- Shuts the service window in the front of a grapple's frame, through which fitters reach the hoses.
- Datum: a point on the frame's face; x sideways, y up.
- The window is a rounded trapezium from y = -50 to 48, reaching x = ±118 near its foot and ±82 near its top.
- The face has four M10 threads at (±136, -59) and (±88, 58). The screws have 20 mm washers.
- It carries a data plate of 92 x 67 mm, held by 3 mm rivets at (±41, ±28.5).
- It sees mud, rain and stray stones, but no working load.
- Comes off with one key. 150 a year.

With no working load, 4 mm mild steel is enough. It is laser-cut flat, the rivet holes are drilled, and it is painted yellow.

The four threads give the outline: a 12 mm radius round each, joined by straight lines. That leaves 2 mm of plate beyond each washer, and makes the cover 296 mm wide at the foot, 200 mm at the top and 141 mm high. It laps the window by at least 16 mm all round, so a stone can't push an edge in.

The M10 holes are 11 mm, which lets the cover find threads that were drilled in a welded frame. The rivet holes are 3.1 mm.

CAD program (OpenSCAD, mm):

```openscad
// Front cover.

$fn = 96;

// The right half of a pattern, followed by its left half.
function mirrored(points) = concat(points, [for (p = points) [-p.x, p.y]]);

CLEAR_10 = 11;
COVER_T = 4;
COVER_R = 12;
COVER_SCREWS = mirrored([[136, -59], [88, 58]]);
RIVET_HOLE = 3.1;
RIVETS = mirrored([[41, -28.5], [41, 28.5]]);

module holes(points, d) {
    for (p = points)
        translate(p) circle(d = d);
}

module contour() {
    hull()
        for (screw = COVER_SCREWS)
            translate(screw) circle(r = COVER_R);
}

module cover() {
    linear_extrude(height = COVER_T)
        difference() {
            contour();
            holes(COVER_SCREWS, CLEAR_10);
            holes(RIVETS, RIVET_HOLE);
        }
}

cover();
```
